Inside an encoder, a small spindle carries the code disc and a magnet that counts turns. Distances run rearward from the front bearing's front face.

- Bearings: 8 mm bore, from 0 to 5 and from 6.5 to 11.5 mm, with a spacer between them. The spindle is pressed in from the rear.
- Drive: a coupling with a slot 2.96 mm wide and 3 mm deep; its mouth is at -1.2 mm. The spindle must not touch the slot's floor.
- Disc: glass, 40 mm outside, 12 mm bore, 1 mm thick, front face at 16.5 mm. It is shifted by up to 0.05 mm to centre its tracks, then glued.
- Magnet: 8 mm across, 2 mm thick, magnetised across, facing a sensor board at 19.5 mm.
- 3,450 rpm, about 100 °C; 6,000 needed a year.

The turn magnet's field has to reach the sensors, not close through its holder. Stainless 303 is hardly magnetic, doesn't rust and turns cleanly.

The journal is ground to 8.005 mm, a light press in both bearings. A 10 mm shoulder stops it against the rear one's inner ring without touching the outer.

Behind that, a flange 20 mm across and 2 mm thick gives the glass a flat seat 4 mm wide round its bore. The pilot is 11.9 mm, which leaves the 0.1 mm of play needed to centre the disc. The rear end, at 18.5 mm, has a pocket 8.1 mm across and 2 mm deep. The magnet lies flush in it, 1 mm from the board.

The front end is milled to a tongue 3 mm wide and 3 mm long. The slot grips it by 0.04 mm, so there is no backlash. Lead-ins of 0.5 mm help it find the slot, and its tip stays 0.3 mm off the floor.

CAD program (FreeCAD, mm):

```python
"""Encoder spindle.

z = 0 is the tongue's root, 0.9 in front of the front bearing's front face; z runs rearward.
The places among the constants are counted from the motor's mounting face, which puts that bearing face at 135.5.
"""

import FreeCAD as App
import Part
from FreeCAD import Vector

LEAD = 0.5                  # lead-in chamfer
BEARING_GRIP = 0.005        # k5 journals
TAIL_D = 12
TONGUE_Z = 127
TONGUE_H = 3
SMALL_BEARING = (8, 16, 5)
SMALL_BEARING_Z = 135.5
BEARING_SPACER = (8.05, 10, 1.5)
DISC_Z = 152
DISC_BORE = 12
DISC_T = 1
SPINDLE_FLANGE = (20, 2)
DISC_PLAY, TURN_MAGNET = 0.1, (8, 2)        # the play lets the disc be centred on its tracks; the magnet is the turn counter's
COUPLING_WEB = 1
COUPLING_FLOAT = 0.3
SPINDLE_TONGUE_W = 3
COUPLING_Z = TONGUE_Z + COUPLING_FLOAT
COUPLING_L = 2 * TONGUE_H + COUPLING_WEB
SPINDLE_Z = COUPLING_Z + COUPLING_L + COUPLING_FLOAT
SPACER_Z = SMALL_BEARING_Z + SMALL_BEARING[2]
SMALL_BEARING_END = SPACER_Z + BEARING_SPACER[2] + SMALL_BEARING[2]
SPINDLE_END = DISC_Z + DISC_T + 1


def half_section(*corners):
    """Half of a turned shape: (radius, z)."""
    points = [Vector(r, 0, z) for r, z in corners]
    return Part.Face(Part.makePolygon(points + points[:1]))


def tongue_flank(width):
    """What is milled from one side of a tongue that stands on z = 0 and lies along x, with the lead-in at its tip."""
    half = width / 2
    corners = [(half, 0), (TAIL_D, 0), (TAIL_D, TONGUE_H), (half - LEAD, TONGUE_H), (half, TONGUE_H - LEAD)]
    points = [Vector(-TAIL_D, y, z) for y, z in corners]
    return Part.Face(Part.makePolygon(points + points[:1])).extrude(Vector(2 * TAIL_D, 0, 0))


def spindle_corners():
    """From the tongue's tip to the disc's pilot."""
    journal, (flange, thick), pilot = (SMALL_BEARING[0] + BEARING_GRIP) / 2, SPINDLE_FLANGE, (DISC_BORE - DISC_PLAY) / 2
    corners = [(journal - 0.3, SPINDLE_Z - TONGUE_H), (journal, SPINDLE_Z - TONGUE_H + 0.3), (journal, SMALL_BEARING_END), (journal + 1, SMALL_BEARING_END),
               (journal + 1, DISC_Z - thick), (flange / 2, DISC_Z - thick), (flange / 2, DISC_Z), (pilot, DISC_Z), (pilot, SPINDLE_END - 0.3), (pilot - 0.3, SPINDLE_END)]
    return [(r, z - SPINDLE_Z) for r, z in corners]


MAGNET_POCKET = TURN_MAGNET[0] + 0.1

corners = spindle_corners()
spindle = half_section((0, corners[0][1]), *corners, (0, corners[-1][1])).revolve(Vector(0, 0, 0), Vector(0, 0, 1), 360)

flank = tongue_flank(SPINDLE_TONGUE_W).rotated(Vector(0, 0, 0), Vector(0, 1, 0), 180)
for angle in (90, 270):
    spindle = spindle.cut(flank.rotated(Vector(0, 0, 0), Vector(0, 0, 1), angle))

spindle = spindle.cut(Part.makeCylinder(MAGNET_POCKET / 2, TURN_MAGNET[1], Vector(0, 0, corners[-1][1] - TURN_MAGNET[1])))

result = spindle
Part.show(result)
```
